A small remote-control loader keeps its battery under the cab roof, in this holder. Datum: the roof's underside over the middle of the pack; x forward, y left, z up, in mm.
- Pack: 44 × 17 × 12.5, 18 g, soft pouch cells that swell with age; leads at its rear end.
- Roof: 2.4 thick, with holes for 2 mm screws, 8 long, at x -19.2 and 23.3, y ±17.5.
- Lamps: their bodies and legs lie at y ±11 to ±15, from x 19.5 forward. The holder must come straight down past them with the lamps in place.
- Lamp bezels: they hang from the roof at y ±8.5 to ±17.5, from x 24.5 forward, and are cut away to leave 0.3 round the front bosses.
- Lamp leads: they run back from the legs at y ±12 to ±13, z -4 to -8, and round behind the holder; they unplug from the board.
- Cab side walls: y ±20.6 at the roof.
- Parts on the board below the pack reach z -17.9. At the board's left edge, plugs at x -8 to 16, y 17.3 to 19.9 reach z -11.5.
- Indoor use, with knocks from driving into things.
- 60 a year.

A pouch pack must be held without being squeezed. The space inside is 44.6 × 17.6 × 13.8 mm: 0.3 mm all round, and 1.3 mm, a tenth of the pack's thickness, for swelling. Two straps, each 5 mm wide, carry the pack from below, and a stop at each end keeps it from sliding. The stops are only 5 mm wide, so the leads pass beside them. With the straps the holder is 15.2 mm deep and stays 2.7 mm above the board's parts beneath the pack. The taller plugs stand beside the straps, 9.1 mm below the left front arm.

A rim 2.4 mm thick lies against the roof and reaches out to four screw bosses, 7 mm long, in which the screws bite 5.6 mm. The front arms first go sideways and then forward at y ±15.5 to ±19.5, outside the lamps, so they pass these on the way down, and the front bosses pass through the cut-outs in the bezels. The lamp leads lie under the arms and would catch: unplug them and swing them forward before the holder comes down.

It is printed solid in PLA, rim down, with supports under the straps.

CAD program (build123d, mm):

```python
"""Battery holder. Its top lies on z = 0, over the middle of the pack."""

from build123d import *

DOWN = (Align.CENTER, Align.CENTER, Align.MAX)
PLAY = 0.3  # between pieces that move
PILOT_D = 1.6
ROOF_SCREWS = [(x, y) for x in (12.3, 54.8) for y in (-17.5, 17.5)]
PACK, PACK_X, PACK_SWELL = (44, 17, 12.5), 31.5, 1.3  # its holder leaves it a tenth of its thickness to swell
HOLDER_WALL, HOLDER_RAIL, HOLDER_ARM, STRAP_W, STRAP_X, HOLDER_BOSS = 1.4, 2.4, 4, 5, 15, (4.8, 7)

length, width, height = PACK[0] + 2 * PLAY, PACK[1] + 2 * PLAY, PACK[2] + PACK_SWELL
screws = [(x - PACK_X, y) for x, y in ROOF_SCREWS]
with BuildPart() as holder:
    with BuildSketch():
        Rectangle(length + 2 * HOLDER_WALL, width + 2 * HOLDER_WALL)
        (rear, reach), (front, _) = screws[1], screws[-1]
        with Locations((rear, 0)):
            Rectangle(HOLDER_BOSS[0], 2 * reach)
        with Locations((STRAP_X, 0)):  # the front arms go round the lamps, so that the holder comes down past them
            Rectangle(STRAP_W, 2 * reach + HOLDER_ARM)
            with GridLocations(1, 2 * reach, 1, 2):
                Rectangle(front - STRAP_X, HOLDER_ARM, align=(Align.MIN, Align.CENTER))
    extrude(amount=-HOLDER_RAIL)
    with Locations(*screws):
        Cylinder(HOLDER_BOSS[0] / 2, HOLDER_BOSS[1], align=DOWN)
        Hole(PILOT_D / 2)
    with GridLocations(2 * STRAP_X, 1, 2, 1):
        Box(STRAP_W, width + 2 * HOLDER_WALL, height + HOLDER_WALL, align=DOWN)
    Box(length + 2 * HOLDER_WALL, STRAP_W, height / 2 + HOLDER_RAIL, align=DOWN)  # end stops; the leads pass beside them
    Box(length, width, height, align=DOWN, mode=Mode.SUBTRACT)

result = holder.part
```
